A steel plate, 403 mm wide, 183 mm high and 2.5 mm thick, clamps two rows of battery cells and must not bend between its three columns of bolts at 0 and ±193.5 mm from the middle. Two identical stiffeners go on its front, in the 59 mm spaces between three bands, each 18 mm high and 5 mm thick, that run along the bolt rows; insulated power conductors pass 24 mm in front of the plate. Late in the cells' life each row pushes with 12 kN, which makes a bending moment of about 320 N m at the middle column, shared by plate, bands and both stiffeners; 6,000 pieces a year, for dry indoor use.

Depth is what a beam needs, and 24 mm is all there is. I use a channel 18 mm deep, which leaves 6 mm to the conductors. Its legs stand on the plate and its web lies in front, so most of its steel is well away from the plate and the two form a closed box.

It is S235 of 2.5 mm, laser-cut, folded twice, welded to plate and bands and then powder coated. The width of 59 mm fills the space between the bands, so the bolts' pull passes straight into the legs. At 396 mm long it runs 4.5 mm past the centres of the outer bolts and covers both spans.

With plate, bands and both channels, the section at the middle bolts has a modulus of about 5,000 mm³: 320,000 N mm / 5,000 = 64 MPa. The flat plate alone, less its bolt holes, has under 200 mm³ and would yield.

CAD program (CadQuery, mm):

```python
"""Plate stiffener."""

import cadquery as cq

THICK = 2.5
SOFT_BEND = 1
STIFFENER_L = 396
STIFFENER_W = 59
STIFFENER_H = 18

inner_h = STIFFENER_H - THICK
inner_w = STIFFENER_W - 2 * THICK

channel = (
    cq.Workplane("XY")
    .box(STIFFENER_L, STIFFENER_H, STIFFENER_W)
    .translate((0, -STIFFENER_H / 2, 0))
    .edges("|X and <Y")
    .fillet((SOFT_BEND + 1) * THICK)
)
inside = (
    cq.Workplane("XY")
    .box(STIFFENER_L, inner_h, inner_w)
    .translate((0, -inner_h / 2, 0))
    .edges("|X and <Y")
    .fillet(SOFT_BEND * THICK)
)
stiffener = channel.cut(inside)

result = stiffener
```
